The first gear of a small robot drive sits on the motor's shaft. Measure back from the shaft's end.

The shaft is 2 mm, with a knurl 2.02 across over its last 3 mm; the motor's nose begins at 3.6 mm. The shaft can float 0.15 mm each way along its axis. The mating steel wheel has 21 teeth of module 0.4 at 20 degrees, profile shift −0.3, on a centre distance of 6.24 mm. It must turn 2.1 times slower than the motor. The wheel lies between 0.6 and 2.0 mm, and can float 0.3 mm toward the shaft's end. Another gear passes 2.75 mm from the shaft's axis.

The motor gives 9 mN m at stall and 9,500 rpm free. The gears are greased and go together by hand. 4,000 a year.

A ratio of 2.1 against 21 teeth means 10 teeth. Unshifted, they would be undercut and leave 0.5 mm between root and bore. A profile shift of +0.4 suits the given centres and leaves 0.66 mm. The tips are then 5.12 mm across, inside the passing gear's limit.

Stall puts 9 / 2.01 = 4.5 N on the teeth, little enough for brass. It hobs easily, and it gives a little as the 2 mm bore goes over the 2.02 mm knurl, so nothing else has to hold it.

The pinion is 3 mm long, as long as the knurl. It covers the 1.4 mm wheel wherever that and the shaft float, and stays at least 0.6 − 0.15 = 0.45 mm off the motor's nose. The teeth are bevelled 0.3 mm at the outer end so that the wheel slides in by hand, and the bore has 0.2 mm chamfers. With the shaft floated in and the wheel out, the wheel's edge is 0.6 − 0.3 − 0.15 = 0.15 mm from the shaft's end: 0.15 mm of its width then runs on the bevel and 1.25 mm on full teeth, enough for 4.5 N.

CAD program (FreeCAD, mm):

```python
"""Motor pinion. It is pressed on until the flat ram meets the end of the motor's shaft.

Origin: the end toward the motor; +Z points outward, and the shaft's end lies at z = 3.
"""

import FreeCAD as App
import Part
from FreeCAD import Vector
from math import acos, asin, atan, cos, degrees, hypot, pi, radians, sin, sqrt, tan

LEAD_IN = 0.3
CHAMFER = 0.2
PIN_HOLE = 2
MODULE, PRESSURE_ANGLE, BACKLASH, ROOT_FILLET = 0.4, 20, 0.015, 0.1  # BACKLASH comes off each gear
PINION_TEETH = 10
PINION_SHIFT = 0.4
MOTOR_PINION_L = 3
PINION_TIP = MODULE * (PINION_TEETH + 2 + 2 * PINION_SHIFT)


def polar(radius, angle):
    return Vector(radius * cos(radians(angle)), radius * sin(radians(angle)), 0)


def tooth_outline(teeth, shift):
    """An involute spur gear with a tooth on +X."""
    pitch_r = MODULE * teeth / 2
    base_r, tip_r, root_r = pitch_r * cos(radians(PRESSURE_ANGLE)), pitch_r + MODULE * (1 + shift), pitch_r - MODULE * (1.25 - shift)
    thickness = MODULE * (pi / 2 + 2 * shift * tan(radians(PRESSURE_ANGLE))) - BACKLASH

    def involute(roll):
        return roll - atan(roll)

    foot = degrees(thickness / 2 / pitch_r + involute(tan(radians(PRESSURE_ANGLE))))
    rolls = [tan(acos(base_r / tip_r)) * part for part in (0, 0.4, 0.6, 0.8, 1)]
    flank = [(base_r * hypot(1, roll), foot - degrees(involute(roll))) for roll in rolls]
    tip, step = flank[-1][1], 360 / teeth

    # The root fillet touches the root circle and the radial foot of the tooth
    fillet_r = root_r + ROOT_FILLET
    fillet_angle = degrees(asin(ROOT_FILLET / fillet_r))
    fillet_top = sqrt(fillet_r ** 2 - ROOT_FILLET ** 2)

    def tooth_side(middle, way):
        """The edges of one side of a tooth, from the root circle to the tip."""
        side = middle + way * foot
        centre = side + way * fillet_angle
        fillet_middle = polar(fillet_r, centre) + polar(ROOT_FILLET, (side + centre) / 2 + 180 + way * 45)
        curve = Part.BSplineCurve()
        curve.interpolate([polar(r, middle + way * half) for r, half in flank])
        return [
            Part.Arc(polar(root_r, centre), fillet_middle, polar(fillet_top, side)).toShape(),
            Part.LineSegment(polar(fillet_top, side), polar(base_r, side)).toShape(),
            curve.toShape(),
        ]

    edges = []
    for middle in (k * step for k in range(teeth)):
        edges += tooth_side(middle, -1)
        edges.append(Part.Arc(polar(tip_r, middle - tip), polar(tip_r, middle), polar(tip_r, middle + tip)).toShape())
        edges += reversed(tooth_side(middle, 1))
        root_start = middle + foot + fillet_angle
        root_end = middle + step - foot - fillet_angle
        edges.append(Part.Arc(polar(root_r, root_start), polar(root_r, middle + step / 2), polar(root_r, root_end)).toShape())
    return Part.Face(Part.Wire(edges))


def tooth_end_chamfer(tip_d, length):
    """The cone that bevels the outer end of the teeth at 45 degrees."""
    r = tip_d / 2 - LEAD_IN
    cone = Part.makeCone(r + length, r, length)
    cone.rotate(Vector(0, 0, 0), Vector(0, 0, 1), 180 / PINION_TEETH)  # its seam lies between two teeth
    return cone


pinion = tooth_outline(PINION_TEETH, PINION_SHIFT).extrude(Vector(0, 0, MOTOR_PINION_L))
pinion = pinion.common(tooth_end_chamfer(PINION_TIP, MOTOR_PINION_L))

# Bore with both edges broken
bore_r = PIN_HOLE / 2
pinion = pinion.cut(Part.makeCylinder(bore_r, MOTOR_PINION_L))
pinion = pinion.cut(Part.makeCone(bore_r + CHAMFER, bore_r, CHAMFER))
pinion = pinion.cut(Part.makeCone(bore_r, bore_r + CHAMFER, CHAMFER, Vector(0, 0, MOTOR_PINION_L - CHAMFER)))

result = pinion
Part.show(result)
```
